Rear half of a 76 cc two-stroke's crankcase, 300 a year, over 100 °C in use. Datum: crankshaft axis and the joint with the front half; depths run rearward, x toward the cylinder, angles from x.

Inside: a crank web 72 across, to depth 15; a 15 x 35 x 11 ball bearing at 16.5–27.5; a 26 x 7 lip seal at 28–35. The cylinder, bore 48, stands on x = 42 with M6 screws at y ±24, depth 24. The front half brings four M6 screws on radius 45 at 72, 135, 225 and 288°, and 4 mm dowels on radius 44 at 104 and 256°. A gearbox wall with a 34 mm bore bears at depth 30; its three M6 screws lie on radius 27 at −7, 68 and 143°. An M5 nipple taps the pressure at x 33, y 32, depth 8.

Firing: about 5.4 kN, half of it here.

A two-stroke pumps with its crankcase, so the chamber fits closely: 37 mm radius and 16 mm deep, 1 mm clear of the web, with a 47 mm wide throat to the cylinder. The wall round it is about 5 mm.

A356 is light, carries heat away and suits sand casting round a core. It also grows more than steel: over 80 K a 35 mm seat opens by about 35 x 9.5e-6 x 80 = 0.027 mm against the bearing. So the seat is bored 0.03 mm under size and stays just tight. At 2.7 kN it bears 2,700 / (35 x 11) = 7 MPa.

The seal has its own seat from the rear, so it can go in after the case is shut. Round it a 33.96 mm spigot, 5 mm long, centres the gearbox on the crankshaft.

Cylinder screws are tapped 18 mm deep, three diameters, because aluminium threads are soft. Bosses carry the joint's screws and dowels outside the chamber. The faces have 1.5 mm of stock, and milling takes four sides.

The model, in build123d:

```python
"""Crankcase rear. X points to the cylinder and Z, the crankshaft's axis, to the front; the joint lies at z = 104, so a depth in the brief is 104 - z."""

import math
from collections import namedtuple
from build123d import *

UP, DOWN = (0, 0, 1), (0, 0, -1)
WEST = (-1, 0, 0)
SOUTH = (0, -1, 0)
PITCH = {3: 0.5, 4: 0.7, 5: 0.8, 6: 1, 8: 1.25, 10: 1.5, 12: 1.5, 14: 1.25}  # metric threads; M12 and M14 are fine
Holes = namedtuple("Holes", "kind d depth way spots")


def sin(a):
    return math.sin(math.radians(a))


def cos(a):
    return math.cos(math.radians(a))


def tan(a):
    return math.tan(math.radians(a))


def polar(r, angle, about=(0, 0)):
    return about[0] + r * cos(angle), about[1] + r * sin(angle)


def heading(a, b):
    return math.degrees(math.atan2(b[1] - a[1], b[0] - a[0]))


def level(z, *points):
    return [(p[0], p[1], z) for p in points]


DRAFT, STOCK = 1.2, 1.5  # of sand castings: degrees, and mm on machined faces
HOT = 0.03
LEAD_IN = 1.3
CASE_Z = 74
ENGINE_SCREWS = [polar(27, a) for a in (130, 205, 280)]
CYLINDER_WAY = 137
MID_Z = 104
CHAMBER_R, CHAMBER_HALF, THROAT, DECK_X, DECK_HALF = 37, 16, 23.5, 42, 33


def on_crankcase(point):
    """Turns a point from the gearbox's axes, in which the cylinder points to 137 degrees, into the crankcase's."""
    return polar(math.hypot(*point), heading((0, 0), point) - CYLINDER_WAY)


CRANKCASE_SCREWS = [polar(45, a) for a in (72, 135, 225, 288)]
CRANKCASE_DOWELS = [polar(44, a) for a in (104, 256)]
HEAD_BOLT = 24  # from the cylinder's axis, both ways
PULSE_AT = (33, 32, 96)  # the crankcase's pressure drives the fuel and oil pumps
CRANKCASE_REAR_HOLES = [
    Holes("seat", 35 - HOT, 11.5, DOWN, [(0, 0, MID_Z - CHAMBER_HALF)]), Holes("through", 22, 20, DOWN, [(0, 0, MID_Z - CHAMBER_HALF)]), Holes("seat", 26, 8, UP, [(0, 0, 69)]),
    Holes("tap", 6, 16, DOWN, level(MID_Z, *CRANKCASE_SCREWS)), Holes("dowel", 4, 6.5, DOWN, level(MID_Z, *CRANKCASE_DOWELS)),
    Holes("tap", 6, 10.4, UP, level(CASE_Z, *map(on_crankcase, ENGINE_SCREWS))), Holes("tap", 6, 18, WEST, [(DECK_X, s * HEAD_BOLT, MID_Z - HEAD_BOLT) for s in (-1, 1)]),
    Holes("flat", 10, 2, SOUTH, [(PULSE_AT[0], PULSE_AT[1] + 2, PULSE_AT[2])]), Holes("tap through", 5, 9, SOUTH, [PULSE_AT])]


def cornered(points):
    """A closed outline as lines (start, end) and arcs (start, middle, end)."""
    runs = []
    for before, here, after in zip([points[-1], *points], points, [*points[1:], points[0]]):
        p, size = Vector(*here[:2]), here[2] if len(here) > 2 else 0
        a, b = (Vector(*before[:2]) - p).normalized(), (Vector(*after[:2]) - p).normalized()
        half = a.get_angle(b) / 2
        if size > 0:
            runs.append([p + a * size / tan(half), p + (a + b).normalized() * (size / sin(half) - size), p + b * size / tan(half)])
        else:
            runs.append([p - a * size, p - b * size] if size else [p])
    parts = []
    for run, following in zip(runs, [*runs[1:], runs[0]]):
        parts += [run] * (len(run) > 1) + [[run[-1], following[0]]] * ((run[-1] - following[0]).length > 1e-6)
    return parts


def face_of(parts):
    face = Face(Wire([Edge.make_line(*p) if len(p) == 2 else Edge.make_three_point_arc(*p) for p in parts]))
    return face if face.normal_at().Z > 0 else -face


def outline(points):
    return face_of(cornered(points))


def half_section(profile):
    return Plane.XZ * outline([(p[0] / 2, *p[1:]) for p in profile])


def belt(circles, grow=0):
    """The outline of a belt laid round circles."""
    rings = [(Vector(x, y), r + grow) for x, y, r in circles]
    if len(rings) == 1:
        return Face(Wire.make_circle(rings[0][1], Plane(rings[0][0])))
    normals = [heading(tuple(p), tuple(q)) - math.degrees(math.acos((r - s) / (q - p).length)) for (p, r), (q, s) in zip(rings, rings[1:] + rings[:1])]
    parts = []
    for k, (p, r) in enumerate(rings):
        a, b, (q, s) = normals[k - 1], normals[k], rings[(k + 1) % len(rings)]
        parts.append([p + Vector(polar(r, t)) for t in (a, a + (b - a) % 360 / 2, b)])
        parts.append([p + Vector(polar(r, b)), q + Vector(polar(s, b))])
    return face_of(parts)


def drafted(circles, wide, narrow, grow=0, edge=0, draft=DRAFT):
    """A cast body that tapers from z = wide to z = narrow, where its edge is rounded."""
    face = Pos(0, 0, wide) * belt(circles, grow)
    body = Solid.extrude_taper(face if narrow > wide else -face, (0, 0, narrow - wide), draft)
    far = [e for e in body.edges() if abs(e.center().Z - narrow) < 1e-3]
    return body.fillet(edge, far) if edge else body


def prism(face, z0, z1):
    return Solid.extrude(Pos(0, 0, z0) * face, (0, 0, z1 - z0))


def rectangle(x0, y0, x1, y1, corner=0):
    return outline([(x0, y0, corner), (x1, y0, corner), (x1, y1, corner), (x0, y1, corner)])


def hole_profile(hole):
    """A hole as its tools leave it, from the mouth at z = 0 inward."""
    d, z = hole.d, hole.depth
    core, further = {"tap": (d - PITCH.get(d, 1), 2 * PITCH.get(d, 1)), "dowel": (round(d - 0.2, 1), 1), "blind": (d, 0), "sunk": (d, 0)}.get(hole.kind, (0, 0))
    sink = {"seat": 0.5, "sunk": LEAD_IN}.get(hole.kind)
    mouth = [(d + 2 * sink, 0), (d, sink)] if sink else [(d, 0)]
    foot = [(core, z), (core, z + further)] * bool(further) + [(0, z + further + core / 2 / tan(70))]
    return [(0, 0), *mouth, (d, z), *foot]


def drill(*sets):
    """Cuts sets of holes into the part that is being built."""
    for hole in sets:
        tool = Solid.revolve(half_section(hole_profile(hole)), 360, Axis.Z)
        add([Plane(spot, z_dir=hole.way).location * tool for spot in hole.spots], mode=Mode.SUBTRACT)


def pierced(face, *sets):
    """A flat with round holes: each set is (diameter, points)."""
    return face.cut(*[belt([(*p[:2], d / 2)]) for d, points in sets for p in points]).faces()[0]


def block(x0, y0, x1, y1, r=3):
    return [(x0 + r, y0 + r, r), (x1 - r, y0 + r, r), (x1 - r, y1 - r, r), (x0 + r, y1 - r, r)]


def shave(face, z, way, depth=6):
    """Takes the stock off a face, which looks that way along Z."""
    add(prism(face, z, z + way * depth), mode=Mode.SUBTRACT)


def crankcase_body(wide, narrow, edge):
    return [drafted([(0, 0, 42)], wide, narrow, edge=edge), drafted(block(0, -DECK_HALF, DECK_X + STOCK + 0.7, DECK_HALF), wide, narrow + 0.1 * math.copysign(1, wide - narrow), edge=edge / 2)]


def crank_chamber():
    return (belt([(0, 0, CHAMBER_R)]) + rectangle(0, -THROAT, DECK_X + 14, THROAT, 9)).faces()[0]


def cast_crankcase_rear():
    face = MID_Z + STOCK
    with BuildPart() as casting:
        add(crankcase_body(face, CASE_Z - STOCK, 1))
        add([drafted([(*p, 7)], face, 82, edge=2) for p in CRANKCASE_SCREWS] + [drafted([(*p, 5.5)], face, 93, edge=2) for p in CRANKCASE_DOWELS])
        add(drafted([(0, 0, 18.5)], 75, 69 - STOCK))
        add(drafted([(0, 0, CHAMBER_R - 2)], face, MID_Z - CHAMBER_HALF + STOCK, edge=3, draft=2), mode=Mode.SUBTRACT)
    return casting.part


with BuildPart() as half:
    add(cast_crankcase_rear())
    add(prism(rectangle(-60, -60, DECK_X, 60), 69, MID_Z), mode=Mode.INTERSECT)
    shave(pierced(rectangle(-60, -60, 60, 60), (33.96, [(0, 0)])), CASE_Z, -1)
    shave(crank_chamber(), MID_Z - CHAMBER_HALF, 1, CHAMBER_HALF)
    drill(*CRANKCASE_REAR_HOLES)

result = half.part
```
